In a folding elbow this gear turns a rod by a 3 mm pin at 11 mm radius, but must first run free for 25° whenever it reverses; a 22-tooth pinion of module 0.8 and 20° drives it at 24.8 mm centres, with up to 0.76 N·m at the gear. It runs on a 12.38 mm journal that rises 1.85 mm from a disc's face, under a bush flange 15 mm across and 1 mm thick, with a fixed plate 3.1 mm above that face and a hood of 17.5 mm radius round it. For timing, one tooth must be recognisable from the plate's side, 81° anticlockwise, seen from there, from the pin's first position, the way the pin moves within the gear during the free run; the elbow sees outdoor air, and forty gears are needed a year.

Centres of 24.8 mm at module 0.8 leave 40 teeth: 33.6 mm over the tips, 0.7 mm inside the hood. The pinion's force is 0.76 / 0.016 = 48 N. On teeth 2.7 mm wide that is about 57 MPa, so anodised 7075 is enough, and light. The blank is turned, the slot milled and the teeth hobbed, each 0.1 mm thin for backlash.

The free run is an arc slot 3.3 mm wide at 11 mm radius. Its ends stop the pin exactly 25° apart; one end draws the rod, the other pushes it.

The 12.5 mm bore runs on the journal. A recess 15.6 mm wide and 1.1 mm deep takes the flange, so the flange keeps the wheel on while the teeth keep their full width. The web left there is 1.6 mm, with 0.25 mm of end play.

A blind 1.5 mm dimple marks the timing tooth.

The part in CadQuery (millimetres):

```python
"""Wheel. Runs on the disc's journal; z = 0 faces the disc. One end of its slot draws the rod open by the pin (the dog), the other pushes it home. The blind timing mark faces the fixed plate."""

import math
import cadquery as cq

LEAD_IN = 0.3
MODULE = 0.8
WHEEL_TEETH = 40
BACKLASH = 0.1
MESH_ANGLE = -98
GEAR_T = 2.7
JOURNAL_D = 12.5
FLANGE_ROOM, FLANGE_DEEP = 15.6, 1.1        # the wheel is recessed for the flange of the bush
DOG_D = 3
DOG_R = 11
DOG_ANGLE = 180
DOG_SLOT = 3.3
OVERRUN = 25                    # the wheel turns on by this, until the slot's far end has pushed the rod fully shut
TIMING = -1
MARK_D = 1.5
WHEEL_MARK_R = 13.2


def polar(r, angle, about=(0, 0)):
    return (about[0] + r * math.cos(math.radians(angle)), about[1] + r * math.sin(math.radians(angle)))


WHEEL_MARK = polar(WHEEL_MARK_R, MESH_ANGLE + TIMING)


def gear_outline(teeth):
    """Involute teeth of 20 degrees, one of them on +x."""
    pitch = MODULE * teeth / 2
    base, root, tip = pitch * math.cos(math.radians(20)), pitch - 1.25 * MODULE, pitch + MODULE
    involute = lambda r: math.tan(a := math.acos(min(base / r, 1))) - a
    half = lambda r: math.degrees((math.pi * MODULE / 2 - BACKLASH) / (2 * pitch) + involute(pitch) - involute(r))
    outline = cq.Workplane("XY").moveTo(*polar(root, -half(root)))
    for k in range(teeth):
        middle = 360 * k / teeth
        if k > 0:
            outline = outline.lineTo(*polar(root, middle - half(root)))
        outline = (
            outline
            .threePointArc(polar(pitch, middle - half(pitch)), polar(tip, middle - half(tip)))
            .lineTo(*polar(tip, middle + half(tip)))
            .threePointArc(polar(pitch, middle + half(pitch)), polar(root, middle + half(root)))
        )
    return outline.close()


slack = math.degrees((DOG_SLOT - DOG_D) / 2 / DOG_R)
start, end = DOG_ANGLE + slack, DOG_ANGLE + OVERRUN - slack
inner, outer = DOG_R - DOG_SLOT / 2, DOG_R + DOG_SLOT / 2
slot = (
    cq.Workplane("XY")
    .moveTo(*polar(outer, start))
    .threePointArc(polar(outer, (start + end) / 2), polar(outer, end))
    .threePointArc(polar(DOG_SLOT / 2, end + 90, polar(DOG_R, end)), polar(inner, end))
    .threePointArc(polar(inner, (start + end) / 2), polar(inner, start))
    .threePointArc(polar(DOG_SLOT / 2, start - 90, polar(DOG_R, start)), polar(outer, start))
    .close()
    .extrude(GEAR_T)
)

wheel = (
    gear_outline(WHEEL_TEETH)
    .extrude(GEAR_T)
    .faces(">Z").workplane(origin=(0, 0, 0))
    .cboreHole(JOURNAL_D, FLANGE_ROOM, FLANGE_DEEP)
    .faces("<Z").edges(cq.selectors.NearestToPointSelector((0, 0, 0)))
    .chamfer(LEAD_IN)
    .cut(slot)
    .faces(">Z").workplane(origin=(0, 0, 0))
    .pushPoints([WHEEL_MARK])
    .hole(MARK_D, GEAR_T / 2)
)

result = wheel
```
